Every tool the robot carries bolts to this piece, so its front must follow ISO 9409-1-40-4-M6: four M6 on Ø40, a Ø25 H7 recess, a Ø6 H7 dowel hole on the same circle, and a Ø50 h8 rim.

At the back it sits on a gear unit's output, our datum. That is Ø42 and stands 3 mm proud of the unit's case, with eight M3 threads on Ø33 and a Ø4 dowel 6 mm high at radius 16.5. The tool face must lie 16 mm in front of it.

A rubber lip seal runs on the Ø50 rim, close to the case. Load: 33 N m peak torque, and 6 kg with its centre 80 mm ahead and 80 mm off axis. Tools are changed often, and spatter and splashes are normal. The axis needs a visible zero mark. 300 a year.

Tool changes wear threads and a seal lip wears its track, so this piece is C45 steel, though the parts round it could be lighter. It is nearly all round, hence turned; the hole patterns and the notch are milled in one set-up from the front, and the dowel's slot in a second from the back.

The back has a skirt 2.5 mm deep that fits over the Ø42 output and centres the piece. It stays 0.5 mm off the case. The dowel only has to clock it, so its seat is a radial slot, 1 mm longer than wide, and the piece always goes on.

The eight M3 screws must go in from the front, between the tool's holes. Their heads are sunk 6 mm in Ø6 counterbores, which leaves about 2 mm of steel to the M6 threads. The M6 holes are threaded 11 mm deep and end blind, so nothing leaks through them to the gear unit. The M3 holes do run through, so thread locker on their screws and flange sealant in the joint must keep splashes out. The recess is also 6 mm deep. A notch in the front rim marks zero.

CAD program (OpenSCAD, mm):

```openscad
// Tool flange.

$fn = 96;

M6_PITCH = 1;
M3_CLEAR = 3.4;
DRILL_POINT = 140;

FLANGE_X = 116;  // wrist centre to the tool flange
LEAD = 0.5;  // lead-in chamfer
DOWEL_FLOAT = 1;  // a dowel's slot is this much longer than wide
NOTCH_W = 5;
NOTCH_DEPTH = 4;
SMALL_DOWEL = [4, 12];
UNIT_OUTPUT = 42;
UNIT_SEAT = 24;
OUTPUT_CIRCLE = 33;
OUTPUT_RECESS = 2.5;  // of a piece on a strain wave unit, whose case stands 3 back from its output face
WRIST_X = 60;
COLLAR_SEAT = 16;
FLANGE_OUTPUT_X = WRIST_X + COLLAR_SEAT + UNIT_SEAT;
TOOL_T = FLANGE_X - FLANGE_OUTPUT_X;
TOOL_FLOOR = TOOL_T - 6;
// ISO 9409-1-40-4-M6
TOOL_RIM = 50;
TOOL_RECESS = 25;
TOOL_CIRCLE = 40;

eps = 0.01;

module ring(circle, count, start = 0) {
    for (k = [0 : count - 1])
        rotate([0, 0, start + 360 * k / count])
            translate([circle / 2, 0, 0])
                children();
}

// A slot along x, rising from its floor.
module slot(w, h, height) {
    linear_extrude(height)
        hull()
            for (x = [-1, 1])
                translate([x * (w - h) / 2, 0])
                    circle(d = h);
}

// A hole that goes down from z = 0, with the drill's point below its full diameter.
module blind_hole(d, depth, drill, drilled) {
    tip = drilled + drill / 2 / tan(DRILL_POINT / 2);
    rotate_extrude()
        polygon([
            [0, eps], [0, -tip], [drill / 2, -drilled],
            [drill / 2, -depth], [d / 2, -depth], [d / 2, eps]
        ]);
}

// A clearance hole down from z = 0, with a counterbore above.
module screw_hole(d, depth, sink_d, sink_h) {
    translate([0, 0, -depth - eps])
        cylinder(d = d, h = depth + 2 * eps);
    cylinder(d = sink_d, h = sink_h + eps);
}

module tool_flange() {
    inner = UNIT_OUTPUT / 2;
    rim = TOOL_RIM / 2 - 0.01;
    recess = TOOL_RECESS / 2;
    rotate_extrude()
        polygon([
            [0, 0],
            [inner, 0],
            [inner, -OUTPUT_RECESS + LEAD],
            [inner + LEAD, -OUTPUT_RECESS],
            [rim - LEAD, -OUTPUT_RECESS],
            [rim, -OUTPUT_RECESS + LEAD],
            [rim, TOOL_T - 1],
            [rim - 1, TOOL_T],
            [recess + 0.3, TOOL_T],
            [recess, TOOL_T - 0.3],
            [recess, TOOL_FLOOR],
            [0, TOOL_FLOOR]
        ]);
}

difference() {
    tool_flange();

    // output screws
    translate([0, 0, TOOL_FLOOR])
        ring(OUTPUT_CIRCLE, 8, 22.5)
            screw_hole(M3_CLEAR, TOOL_FLOOR, 6, TOOL_T - TOOL_FLOOR);

    // dowel slot
    translate([0, -OUTPUT_CIRCLE / 2, -eps])
        rotate([0, 0, 90])
            slot(SMALL_DOWEL[0] + DOWEL_FLOAT, SMALL_DOWEL[0], SMALL_DOWEL[1] / 2 + 0.5 + eps);

    // zero notch
    translate([TOOL_RIM / 2 + 0.5, 0, TOOL_T - NOTCH_DEPTH])
        slot(9, NOTCH_W, NOTCH_DEPTH + eps);

    // tool screws
    translate([0, 0, TOOL_T])
        ring(TOOL_CIRCLE, 4, 45)
            blind_hole(6, 11, 6 - M6_PITCH, 11 + 2.5 * M6_PITCH);

    // tool dowel
    translate([0, TOOL_CIRCLE / 2, TOOL_T])
        blind_hole(6, 7, 6 - 0.2, 7 + 0.5);
}
```
